This part hangs a bag gripper on a robot's tool face. Datum: flange axis, z = 0 on the part's top; mm.

- Tool face: 160 in diameter, six M10 on 125 from 0°, a 10 dowel at (0, -62.5).
- Below: two 45 wide slotted beams along x at y ±138.5, with M8 slot nuts at x ±45 and ±135.
- Two toggle brackets below: M8 at x ±80 and ±114, y ±46. Each pushes with 8.1 kN, mostly along x.
- Press cylinder below: M6 screws from above on 76 x 28.
- Valve block below: M5 at (±40, 91). Sensor below: M4 at (87, -92) and (113, -92).
- A 12 hose and a 7 lead come down at (-108, 92), or at (108, 92) if the gripper is rigged the other way.

A swung load bends it with about 1 kN m. Keep it light: it counts against the payload. Yearly need: 400.

Everything bolts to one flat piece, so I mill it from 6061 aluminium tooling plate and drill the rest in a jig. It measures 315 x 322 mm, which reaches the outer faces of both beams.

Threads set the thickness. The toggle brackets' M8 holes are 17 mm deep, and the drill goes about 23 mm with its point. In 28 mm that leaves 5 mm closed above. Bending is mild. Under the flange the recess leaves 25 mm, and two 11 mm screw holes leave 293 mm of the width: 1 kN m on 293 x 25² / 6 = 30,500 mm³ gives 33 MPa.

A recess 3 mm deep and 160.1 mm wide centres the plate on the flange, and the dowel clocks it. The beams' and the press cylinder's screws go in from above, with sunk heads, so the press screws stay clear of the flange.

Two 32 mm holes let hose and lead through on either side. Their edges have a 1 mm chamfer above and below: a sharp lower edge would chafe hose and lead where they turn off to the valves.

The model, in CadQuery:

```python
"""Adapter plate."""

import math
import cadquery as cq

PITCH = {4: 0.7, 5: 0.8, 8: 1.25}
CLEAR = {6: 6.6, 8: 9, 10: 11}
TOOL_FLANGE_D = 160
TOOL_DOWEL = (0, 62.5)
ADAPTER_W, ADAPTER_T, ADAPTER_RECESS = 315, 28, 3
BEAM_W = 45
BEAM_Y = 138.5
BEAM_OUT = BEAM_Y + BEAM_W / 2
JAW_X = 164
TOGGLE_PIVOT = (-80, 107)


def drill_point(d):
    return d / 2 / math.tan(math.radians(59))


def blind_hole(d, depth, core, deep):
    """A tapped or reamed hole with its deeper core drilling, from the origin upward."""
    return (
        cq.Workplane("XZ")
        .polyline([
            (0, 0), (d / 2, 0), (d / 2, depth), (core / 2, depth),
            (core / 2, deep), (0, deep + drill_point(core)),
        ])
        .close()
        .revolve(360, (0, 0, 0), (0, 1, 0))
    )


def tapped_hole(d, depth):
    return blind_hole(d, depth, d - PITCH[d], depth + 3 * PITCH[d])


VALVE_Y, VALVE_BOLTS, SENSOR_Y, SENSOR_BOLTS = 91, [-40, 40], -92, [-13, 13]
HOSE_HOLES = [(108, 92), (-108, 92)]
HOSE_HOLE_D = 32
TOGGLE_X = JAW_X + TOGGLE_PIVOT[0]
TOGGLE_BOLTS = [(13 + i * 17, j * 46) for i in (-1, 1) for j in (-1, 1)]

# Plate with the hose holes, chamfered on both sides
adapter = (
    cq.Workplane("XY")
    .rect(ADAPTER_W, 2 * BEAM_OUT)
    .extrude(-ADAPTER_T)
    .faces(">Z").workplane(origin=(0, 0, 0))
    .pushPoints(HOSE_HOLES)
    .hole(HOSE_HOLE_D)
    .faces("<Z or >Z").edges("%CIRCLE").chamfer(1)
)

# Recess for the tool flange, with a lead-in
adapter = (
    adapter.faces(">Z").workplane(origin=(0, 0, 0))
    .circle((TOOL_FLANGE_D + 0.1) / 2)
    .cutBlind(-ADAPTER_RECESS)
    .faces(">Z").edges(cq.selectors.RadiusNthSelector(-1)).chamfer(0.5)
)

# Tool, beam and press bolts
adapter = (
    adapter.faces(">Z").workplane(offset=-ADAPTER_RECESS, origin=(0, 0, 0))
    .polarArray(125 / 2, 0, 360, 6)
    .hole(CLEAR[10])
    .faces(">Z").workplane(origin=(0, 0, 0))
    .rarray(90, 2 * BEAM_Y, 4, 2)
    .cboreHole(CLEAR[8], 14, 9)
    .faces(">Z").workplane(offset=-ADAPTER_RECESS, origin=(0, 0, 0))
    .rarray(76, 28, 2, 2)
    .cboreHole(CLEAR[6], 11, 9)
)

# Reamed dowel hole in the recess
dowel = blind_hole(10, 13, 10 - 0.08, 13 + 2).rotate((0, 0, 0), (1, 0, 0), 180)
adapter = adapter.cut(dowel.translate((TOOL_DOWEL[0], -TOOL_DOWEL[1], -ADAPTER_RECESS)))

# Tapped holes in the underside
valve_tap, sensor_tap, toggle_tap = tapped_hole(5, 12), tapped_hole(4, 10), tapped_hole(8, 17)
for x in VALVE_BOLTS:
    adapter = adapter.cut(valve_tap.translate((x, VALVE_Y, -ADAPTER_T)))
for x in SENSOR_BOLTS:
    adapter = adapter.cut(sensor_tap.translate((100 + x, SENSOR_Y, -ADAPTER_T)))
for side in (1, -1):
    for x, y in TOGGLE_BOLTS:
        adapter = adapter.cut(toggle_tap.translate((side * (TOGGLE_X + x), y, -ADAPTER_T)))

result = adapter
```
